Base plate for a three-brush scrubbing deck; 400 a year. x across, y to the rear, from the deck's centre.

- Brush motors on top at (0, -288) and (±240, -158): pilot 50, four M6 on a 116 circle at 45°.
- A wall of inner radius 431 is welded round the front, ±58°. Guards of inner radius 130 are welded round the side brushes.
- Lifting brackets welded on top, x = ±75 to ±83, y = -165 to -90. A stay 20 wide, at (0, -370).
- M8 nozzles at (80, -288), (±240, -236). M6 posts, screwed from below, at (±232, -52). M6 side arms on top at (±326, -132), (±338, -108).
- M4 boxes at (-95, -215), (-145, -215), (-158, -300), (-212, -300).

The drive tyre, x = ±40, comes forward to y = -119; its fork, x = ±83, to y = -67. The deck weighs 430 N and hangs from the brackets. Water and detergent all day.

Constant detergent would creep under paint at every hole, so the plate is stainless 304, laser-cut, tapped, welded and passivated.

The outline is a front arc of radius 431 mm, which the wall closes on, and two round lobes of 130 mm radius that fit the guards. Overall it is about 740 × 403 mm. A notch 110 mm wide, back from y = -138, leaves the tyre 15 mm at each side and 19 mm in front. Beside it the rear edge stops at y = -88, just behind the brackets and 21 mm clear of the fork.

The weight alone would allow thinner sheet. I take 8 mm because it gives the M6 and M8 threads a full hold without nuts, and keeps three motors on one flat seat after welding.

Pilot holes are 50.4 mm. Motors and posts are screwed from below through 6.6 mm holes; side arms, nozzles and boxes go into tapped holes from above.

The model, in CadQuery:

```python
"""Deck plate."""

import math
import cadquery as cq

SIDES = (1, -1)
CLEAR = {3: 3.4, 4: 4.5, 5: 5.5, 6: 6.6, 8: 9, 10: 11}  # clearance holes


def sin(degrees):
    return math.sin(math.radians(degrees))


def cos(degrees):
    return math.cos(math.radians(degrees))


def pairs(*spots):
    return [(s * x, *rest) for x, *rest in spots for s in SIDES]


def mirrored(*half):
    """A whole outline from its half at +x."""
    return [*half, *((-x, *rest) for x, *rest in reversed(half))]


def ring(radius, count, start=0):
    return [(radius * cos(start + 360 * k / count), radius * sin(start + 360 * k / count)) for k in range(count)]


MANIFOLD, BUMPER_SWITCH = ((-120, -215), (36, 36, 30)), ((-185, -300), (40, 40, 32))
BRUSHES = [(0, -288), (240, -158), (-240, -158)]
DECK_T = 8
LOBE_R = 130
MOTOR_SCREWS = ring(58, 4, 45)
MOTOR_PILOT = 50
NOZZLES = [(80, -288), (240, -236), (-240, -236)]
BAND_R = 431
BAND_ANGLE = 58
HOOD_POSTS = pairs((232, -52))
WING_SCREWS = [(326, -132), (338, -108)]


def shifted(spots, by):
    return [(x + by[0], y + by[1]) for x, y in spots]


def ears(spot, size):
    """The two fixing holes of a boxed unit."""
    return shifted(pairs((size[0] / 2 + 7, 0)), spot)


end = (BAND_R * sin(BAND_ANGLE), -BAND_R * cos(BAND_ANGLE))
plate = (
    cq.Workplane("XY")
    .polyline(mirrored(end, (BRUSHES[1][0] + 100, -158), (170, -88), (55, -88), (55, -138)))
    .threePointArc((0, -BAND_R), end)
    .close()
    .extrude(DECK_T)
)

# corners of the notch
plate = plate.edges("|Z").edges(cq.selectors.BoxSelector((-56, -139, -1), (56, -137, DECK_T + 1))).fillet(8)
plate = plate.edges("|Z").edges(cq.selectors.BoxSelector((-56, -89, -1), (56, -87, DECK_T + 1))).fillet(4)

lobes = cq.Workplane("XY").pushPoints(BRUSHES[1:]).circle(LOBE_R).extrude(DECK_T)
plate = plate.union(lobes)

plate = (
    plate.faces(">Z")
    .workplane(origin=(0, 0, DECK_T))
    .pushPoints(BRUSHES)
    .hole(MOTOR_PILOT + 0.4)
    .pushPoints([p for brush in BRUSHES for p in shifted(MOTOR_SCREWS, brush)] + HOOD_POSTS)
    .hole(CLEAR[6])
    .pushPoints(pairs(*WING_SCREWS))
    .hole(6)
    .pushPoints(NOZZLES)
    .hole(8)
    .pushPoints(ears(*MANIFOLD) + ears(*BUMPER_SWITCH))
    .hole(4)
)

result = plate
```
